A folding propeller blade swings on this part. Heights are from the hub's top face.

- Hub, 7075: a 12 mm recess, 2.5 mm deep, with an M6 thread below it.
- On the hub, in order: a washer 1 mm, the blade root 12 mm with a 12 mm PTFE-lined bush, a washer 1 mm, and a strap 4 mm with a 12 mm hole.
- On top: a disc spring, 25 mm outside, 12.2 mm bore, 0.7 mm thick and 1.6 mm high when free. It gives about 580 N at 1.0 mm, which sets the blade's friction.
- An M6 cap screw, head 10 mm, holds everything down. Tightening it must not change the friction.
- Blade pull: 5.6 kN sideways at peak speed.
- Outdoors; 480 a year.

The screw must clamp something solid, or its torque would set the friction. So the sleeve stands on the recess's floor, and its length alone sets the spring: 2.5 + 1 + 12 + 1 + 4 + 1.0 = 21.5 mm under the head. The spring is then 0.3 mm short of flat, which takes up scatter in the stack.

The head is 18 mm across and 1.5 mm thick, to reach over the spring's inner edge. The bore is 6.2 mm for the screw. Its upper edge has a 0.5 mm chamfer, 7.2 mm across. The fillet under the screw's head is up to 6.8 mm across, 0.6 mm more than the bore; it would ride on a sharp edge and keep the head from sitting flat.

Hub and strap hold the shank at both ends, and the blade pulls between them. Taken as a point load, 5.6 kN over a 17 mm span gives 24 N m on 156 mm³, or 154 MPa. 42CrMo4, bought quenched and tempered, carries that easily.

The shank measures 11.97 mm over its plating, so that it slides into bush and strap; it is turned smaller by twice the plating's thickness. Nickel plating keeps rust from roughening it against the bush.

The model, in build123d:

```python
"""Pivot sleeve. The screw clamps it into the hub; its length sets the spring, and hub and strap take the blade's pull from it.
z = 0 is the sleeve's foot, 2.5 below the hub's top face. The heights from BELL_SEAT to PIVOT_TOP count from the motor's mounting face; only their differences matter here."""

from build123d import *

PIN_PLAY = 0.03
BELL_SEAT = 52
HUB_T = 12
PIVOT_D, PIVOT_BORE, PIVOT_SINK, PIVOT_HEAD, PIVOT_HEAD_H = 12, 6.2, 2.5, 18, 1.5
PIVOT_MOUTH = 0.5  # chamfer of the bore's upper edge, clear of the fillet under the screw's head
WASHER_T = 1
BLADE_ROOT_T = 12
STRAP_T = 4
SPRING_FITTED = 1  # 1.6 when free: 580 N and 0.7 to 1.4 N m of friction, against 0.37 of the blade's weight; the last 0.3 takes up flap and the scatter of strap, root and washers
BLADE_Z = BELL_SEAT + HUB_T + WASHER_T + BLADE_ROOT_T / 2
STRAP_Z = BLADE_Z + BLADE_ROOT_T / 2 + WASHER_T
SPRING_Z = STRAP_Z + STRAP_T
PIVOT_FOOT, PIVOT_TOP = BELL_SEAT + HUB_T - PIVOT_SINK, SPRING_Z + SPRING_FITTED


def turned(profile):
    """Revolves (radius, z) points about z."""
    with BuildSketch(Plane.XZ) as section:
        Polygon(*profile, align=None)
    revolve(section.sketch, Axis.Z)


PIVOT_SHANK, PIVOT_L = PIVOT_D - PIN_PLAY, PIVOT_TOP - PIVOT_FOOT
PIVOT_OUTSIDE = [(PIVOT_SHANK / 2 - 0.3, 0), (PIVOT_SHANK / 2, 0.3), (PIVOT_SHANK / 2, PIVOT_L), (PIVOT_HEAD / 2, PIVOT_L)]

with BuildPart() as pivot:
    turned([(PIVOT_BORE / 2, 0), *PIVOT_OUTSIDE, (PIVOT_HEAD / 2, PIVOT_L + PIVOT_HEAD_H),
            (PIVOT_BORE / 2 + PIVOT_MOUTH, PIVOT_L + PIVOT_HEAD_H), (PIVOT_BORE / 2, PIVOT_L + PIVOT_HEAD_H - PIVOT_MOUTH)])

result = pivot.part
```
